One lower side rail of a rover's drill frame also carries an electrical terminal strip. The frame is lowered until it stands on the soil.

- The rail fills the 245 mm between a front and a rear upright, both 20 mm square aluminium tube, and is welded to them.
- The terminal strip lies on top: 18 mm wide, 136 mm long and 8 mm high at its screws. Its two M4 screws are 63 and 187 mm from the front upright, on the rail's centre line. The strip needs a flat seat.
- There is no reaching the screws from below or inside once the frame is welded.
- Worst load: a stone under the middle takes the lift's full peak of 650 N.
- One a year.

With a stone at mid-length and the ends taken as hinged, the rail bends by 650 N × 245 mm / 4 = 40 Nm. A 20 × 20 × 1.5 mm tube in 6061-T6 then sees 62 MPa at the middle, away from the welds. If the ends are taken as fixed, the welds see about half that. The section also matches the uprights.

The terminal strip's screws need threads in a 1.5 mm wall that can be reached from one side only. Two 6 mm holes in the top wall take blind M4 rivet nuts, set after welding. The holes are countersunk to 7 mm, so the nuts' heads lie flush and the strip sits flat.

While the ends are being welded shut, the open holes let the hot air out, so no separate vent is needed.

The model, in CadQuery:

```python
"""Frame strip rail."""

import cadquery as cq

TUBE, TUBE_WALL = 20, 1.5
RIVET_HOLE = 6
RIVET_HEAD = 7
FRAME_FRONT = -335
FRAME_REAR = -70
STRIP_Y = -200
STRIP_SCREW = 62
RAIL_SCREW_Y = (STRIP_Y - STRIP_SCREW, STRIP_Y + STRIP_SCREW)

HALF = TUBE / 2

start, end = FRAME_FRONT + HALF, FRAME_REAR - HALF
result = (
    cq.Workplane("ZX")
    .rect(TUBE, TUBE)
    .rect(TUBE - 2 * TUBE_WALL, TUBE - 2 * TUBE_WALL)
    .extrude(end - start)
    .faces(">Z")
    .workplane(origin=(0, 0, HALF))
    .pushPoints([(0, at - start) for at in RAIL_SCREW_Y])
    .cskHole(RIVET_HOLE, RIVET_HEAD, 90, depth=TUBE_WALL)
)
```
